- Job: keeps walls and furniture off one rotor of a quadcopter. One lies below the blades' level and one above, at each of four corners.
- All positions from the rotor's axis, x outward. The blades sweep a radius of 76 mm.
- It is clamped on two posts at (36.5, ±83) by M3 screws.
- Beyond either post a neighbour's key may stand, so the part must keep within 6.4 mm of the post's axis on that side.
- It may reach x = 95 mm at most.
- Bump: up to 120 N inward at the middle of the outer side, with no lasting bend.
- Indoor use, often handled. Mass and cost both count.
- 1,600 a year.

A strip 10 mm wide goes round the rotor in three straight sides. Its inner edge clears the blade circle by 3.5 to 4 mm in plan, and its outer edge lies at x = 90.

The bump bends it in its own plane. Between posts 166 mm apart, 120 N gives 120 × 166 ÷ 4 = 4,980 N mm. On a section 10 × 1.5 mm, 25 mm³, that is 200 MPa, well below the 500 at which 7075-T6 yields, and the strip gives about 1.4 mm. Carbon cloth would need about 2 mm for the same stiffness, and it costs more.

The part is laser-cut, tumbled to take off the sharp edges that hands would meet, and anodised. Eyes of 12 mm stay inside the 6.4 mm allowed. Since the shape is the same about its middle, one pattern serves every corner and both levels.

The model, in FreeCAD:

```python
"""Guard. Three sides of an octagon about the motor's axis."""

import FreeCAD as App
import Part
from FreeCAD import Vector

GUARD_T = 1.5  # in aluminium, as stiff in its plane as 2 mm of carbon
M3_CLEAR = 3.3
INSIDE_R = 1.6  # inside corners of cut sheets
APOTHEM, STRIP_W = 90, 10
POST_DX, POST_DY = 36.5, 83  # from the motor's axis
SMALL_EYE_D = 12


def strip_outline(line):
    """A strip STRIP_W wide along a bent line, with mitred corners."""
    points = [Vector(x, y, 0) for x, y in line]
    ways = [(b - a).normalize() for a, b in zip(points, points[1:])]
    left, right = [], []
    for point, before, after in zip(points, ways[:1] + ways, ways + ways[-1:]):
        across = Vector(-before.y - after.y, before.x + after.x, 0) * (STRIP_W / 2 / (1 + before.dot(after)))
        left.append(point + across)
        right.append(point - across)
    return right + left[::-1]


def corners(plate):
    """The plate's upright edges, at which its outline turns."""
    return [e for e in plate.Edges if e.BoundBox.ZLength > GUARD_T / 2]


def bosses(points, z0, z1, d):
    """Upright cylinders."""
    return [Part.makeCylinder(d / 2, z1 - z0, Vector(x, y, z0)) for x, y in points]


middle = APOTHEM - STRIP_W / 2
knee = POST_DX + POST_DY - middle
ends = [(POST_DX, -POST_DY), (POST_DX, POST_DY)]

outline = strip_outline([ends[0], (middle, -knee), (middle, knee), ends[1]])
strip = Part.Face(Part.makePolygon(outline + outline[:1])).extrude(Vector(0, 0, GUARD_T))
guard = strip.multiFuse(bosses(ends, 0, GUARD_T, SMALL_EYE_D)).removeSplitter()
guard = guard.makeFillet(INSIDE_R, corners(guard))
for hole in bosses(ends, 0, GUARD_T, M3_CLEAR):
    guard = guard.cut(hole)

result = guard
Part.show(result)
```
